A tracked mower of up to 160 kg needs a front guard that meets walls and trees before the frame does. It mounts on two upright steel faces, 32 mm wide and 588 mm apart between centres, each with two M8 threads 34 mm apart in height. The tracks behind are 919 mm wide over their outer edges, and the guard should span them without catching on fences or bushes. The worst load is 1,200 N straight back at the middle. It lives outdoors among wet grass and stones, and 800 are made a year.

The load bends the guard between its two mounts. I choose S235 rectangular tube, 60 × 20 × 2 mm, with the 60 mm side upright to give a broad face and room for two screws at each mount. At 1,200 N the moment is 1,200 × 588 / 4 = 176 N m, and the stress about 87 MPa, well below 235 MPa.

Each end is bent back 22 degrees, so that it slides past obstacles. The bend has a 100 mm radius and goes the easy way, across the 20 mm depth. The tube then spans 919 mm, as wide as the tracks. The bends begin about 20 mm outside the holes, so the mounting faces stay flat.

Screws tightened on a hollow tube would crush it. The four holes are therefore 12.5 mm and go through both walls, to take 12 mm spacer sleeves that carry the clamping force.

The model, in FreeCAD:

```python
"""Bumper."""

from math import cos, radians, sin, tan

import FreeCAD as App
import Part
from FreeCAD import Vector

SIDES = (1, -1)  # left, right
TUBE_WALL = 2
BUMPER_H, BUMPER_W, BUMPER_Z, BUMPER_CORNER = 60, 20, 317, 3
BUMPER_KNEE, BUMPER_ANGLE, BUMPER_LEG, BUMPER_R = 340, 22, 125, 100
BUMPER_SCREW_X, BUMPER_SCREW_ZS = 294, (BUMPER_Z + 17, BUMPER_Z - 17)
BUMPER_HOLE = 12.5


def polar(r, angle):
    return r * cos(radians(angle)), r * sin(radians(angle))


def bumper_path():
    x, y = polar(BUMPER_LEG, BUMPER_ANGLE)
    trim = BUMPER_R * tan(radians(BUMPER_ANGLE / 2))  # from the knee to the ends of its arc
    tx, ty = polar(trim, BUMPER_ANGLE)
    mx, my = polar(BUMPER_R, BUMPER_ANGLE / 2 - 90)

    def knee(s):
        inner = Vector(s * (BUMPER_KNEE - trim), 0, 0)
        middle = Vector(s * (BUMPER_KNEE - trim + mx), BUMPER_R + my, 0)
        outer = Vector(s * (BUMPER_KNEE + tx), ty, 0)
        return inner, middle, outer

    l_inner, l_middle, l_outer = knee(-1)
    r_inner, r_middle, r_outer = knee(1)
    return Part.Wire([
        Part.makeLine(Vector(-BUMPER_KNEE - x, y, 0), l_outer),
        Part.Arc(l_outer, l_middle, l_inner).toShape(),
        Part.makeLine(l_inner, r_inner),
        Part.Arc(r_inner, r_middle, r_outer).toShape(),
        Part.makeLine(r_outer, Vector(BUMPER_KNEE + x, y, 0)),
    ])


def rounded_rectangle(w, h, r):
    x, y = w / 2 - r, h / 2 - r
    up = Vector(0, 0, 1)
    return Part.Wire([
        Part.makeCircle(r, Vector(x, y, 0), up, 0, 90),
        Part.makeLine(Vector(x, y + r, 0), Vector(-x, y + r, 0)),
        Part.makeCircle(r, Vector(-x, y, 0), up, 90, 180),
        Part.makeLine(Vector(-x - r, y, 0), Vector(-x - r, -y, 0)),
        Part.makeCircle(r, Vector(-x, -y, 0), up, 180, 270),
        Part.makeLine(Vector(-x, -y - r, 0), Vector(x, -y - r, 0)),
        Part.makeCircle(r, Vector(x, -y, 0), up, 270, 360),
        Part.makeLine(Vector(x + r, -y, 0), Vector(x + r, y, 0)),
    ])


path = bumper_path()

# profile plane across the start of the path, its x along the bumper's height
leg_x, leg_y = polar(BUMPER_LEG, BUMPER_ANGLE)
dir_x, dir_y = polar(1, -BUMPER_ANGLE)
tangent = Vector(dir_x, dir_y, 0)
height = Vector(0, 0, 1)
plane = App.Placement(
    Vector(-BUMPER_KNEE - leg_x, leg_y, 0),
    App.Rotation(height, tangent.cross(height), tangent, "ZXY"),
)

outside = rounded_rectangle(BUMPER_H, BUMPER_W, BUMPER_CORNER)
inside = rounded_rectangle(BUMPER_H - 2 * TUBE_WALL, BUMPER_W - 2 * TUBE_WALL, BUMPER_CORNER - TUBE_WALL)
outside.Placement = plane
inside.Placement = plane
tube = path.makePipeShell([outside], True, False).cut(path.makePipeShell([inside], True, False))

holes = [
    Part.makeCylinder(BUMPER_HOLE / 2, 2 * BUMPER_W, Vector(s * BUMPER_SCREW_X, -BUMPER_W, z - BUMPER_Z), Vector(0, 1, 0))
    for s in SIDES
    for z in BUMPER_SCREW_ZS
]

result = tube.cut(holes).removeSplitter()
Part.show(result)
```
